Until it is fixed to the wall, a flat-packed cabinet, about 32 kg while still empty, relies on this panel to stay square while two people lift it. The panel closes a rear 700 mm high, lying in 3 mm deep rebates whose shoulders are 863 mm apart, and is fixed to the uprights and to the edges of 18 mm cross panels flush with top and bottom. Two wall brackets sit against its inner face, their screw slots centred 59 mm below the top and 387.5 mm either side of the middle; each bracket passes an M6 wall screw that can move 7 mm up or down, and plastic hooks that reach 2.5 mm behind the bracket, 25.5 mm above and below the slot's centre and 5 mm to each side. The yearly need is 50,000.

What squares the frame is a flat sheet fixed round its whole edge, so this is one piece of 3 mm painted MDF. It fills the rebate's depth and ends flush with the rear.

The width is 862 mm, which leaves 0.5 mm at each shoulder. The sheet drops in without forcing, yet its straight edges still show whether the frame is square. The height is the frame's full 700 mm, so nails reach the middle of the cross panels' edges. No nail holes are drilled: thin nails go straight through.

Each bracket gets an upright slot with round ends, 66 mm high and 22 mm wide. It clears the wall screw over its whole travel and the hooks behind the bracket, which span 51 x 10 mm. The slots' centres are 43.5 mm from the side edges. Outline and slots are routed in one setting.

The part in OpenSCAD (millimetres):

```openscad
// Long back. The origin is its lower left corner, seen from inside the cabinet: x runs across, y up, z from the rear face to the inner one.

$fn = 96;

LENGTH = 875;
HEIGHT = 700;
BOARD = 18;
BACK = 3;
SPAN = LENGTH - 2 * BOARD;
REBATE = 12;
BACK_PLAY = 0.5;
COVER_H = 80;
HANGER_DROP = BOARD + 1 + COVER_H / 2;
HANGER_HOLE = 32;
WINDOW = [66, 22];  // height and width of the slot behind each bracket
LONG_BACK_W = SPAN + 2 * (REBATE - BACK_PLAY);
WINDOW_INSET = REBATE - BACK_PLAY + HANGER_HOLE;
LONG_WINDOWS = [for (x = [WINDOW_INSET, LONG_BACK_W - WINDOW_INSET])
                [x, HEIGHT - HANGER_DROP]];

module upright_slot(size) {
    hull()
        for (y = [-1, 1] * (size[0] - size[1]) / 2)
            translate([0, y])
                circle(d = size[1]);
}

linear_extrude(BACK)
    difference() {
        square([LONG_BACK_W, HEIGHT]);
        for (p = LONG_WINDOWS)
            translate(p)
                upright_slot(WINDOW);
    }
```
